The rear end of a telescopic boom has to open for service. You design the frame at the tube's end; a 30 mm cover plate closes it and will be drilled to match.

The tube is an octagon, 390 across its upright and level flats, 10 thick, with outside corner radii of 34. Each of those flats is 230 long between the sharp corners. Measured from its axis, this must come out through the frame: a cylinder with a 140 round collar and a bracket 190 square. Two hose carriers, 59 by 36 in section, are lifted off the wall and drawn out one at a time. Two hoses also pass, in 46 mm holes in the cover, 148 above and below the axis.

The cylinder pushes on the cover with up to 76 kN, and pulls with 75. 20 a year; dusty and hot.

The opening wants to be as large as the bolts allow, so I put the bolts only where the rim can be wide.

The frame is S355 plate, 25 thick, laser-cut to the tube's own outline. Its window is 280 wide and 356 high with 20 mm corners. The height clears the hose holes, which reach 171 from the axis. That leaves 17 of rim at top and bottom, but about 55 at the sides and on the slanted corners.

Eight M16 threads sit there, at 167/60 and 125/147 from the axis, each with about 19 of steel on both sides. The push puts 76 / 8 = 9.5 kN on each, little for an M16. The 25 mm plate gives more than one and a half diameters of thread, so no nuts are needed inside the tube, where nobody could hold them.

CAD program (FreeCAD, mm):

```python
"""Tail frame."""

import math
import FreeCAD as App
import Part
from FreeCAD import Vector

BOTH = (-1, 1)
TUBE_HALF = 195
TUBE_FLAT = 115
TUBE_WALL = 10
TUBE_BEND = 24
TAIL_FRAME_T = 25
TAIL_WINDOW = ((140, 93), (55, 178))
TAIL_COVER_BOLT = ((167, 60), (125, 147))


def grid(xs, ys):
    return [(x, y) for x in xs for y in ys]


def rounded(*corners):
    """An outline through corners (x, y, radius)."""
    points, turns = [Vector(x, y, 0) for x, y, r in corners], []
    for k, p in enumerate(points):
        a = (points[k - 1] - p).normalize()
        b = (points[(k + 1) % len(points)] - p).normalize()
        half = a.getAngle(b) / 2
        r = corners[k][2]
        middle = p + (a + b).normalize() * (r / math.sin(half) - r)
        turns.append((p + a * (r / math.tan(half)), middle, p + b * (r / math.tan(half))))
    edges = []
    for a, b in zip(turns, turns[1:] + turns[:1]):
        edges.append(Part.Arc(*a).toShape())
        edges.append(Part.LineSegment(a[-1], b[0]).toShape())
    return Part.Face(Part.Wire(edges))


def octagon(half, flat, r):
    return rounded(*[(c * x - s * y, s * x + c * y, r) for c, s in ((1, 0), (0, 1), (-1, 0), (0, -1)) for x, y in ((half, flat), (flat, half))])


def holes(points, d, t):
    """Cylinders for round holes through a plate."""
    return [Part.makeCylinder(d / 2, t, Vector(x, y, 0)) for x, y in points]


TAIL_COVER_BOLTS = [(a * y, b * z) for y, z in TAIL_COVER_BOLT for a, b in grid(BOTH, BOTH)]


def make_tail_frame():
    half = [*[(y, -z, 20) for y, z in TAIL_WINDOW[::-1]], *[(y, z, 20) for y, z in TAIL_WINDOW]]
    up = Vector(0, 0, TAIL_FRAME_T)
    plate = octagon(TUBE_HALF, TUBE_FLAT, TUBE_BEND + TUBE_WALL).extrude(up)
    window = rounded(*half, *[(-y, -z, r) for y, z, r in half]).extrude(up)
    return plate.cut([window, *holes(TAIL_COVER_BOLTS, 16, TAIL_FRAME_T)])


result = make_tail_frame()
Part.show(result)
```
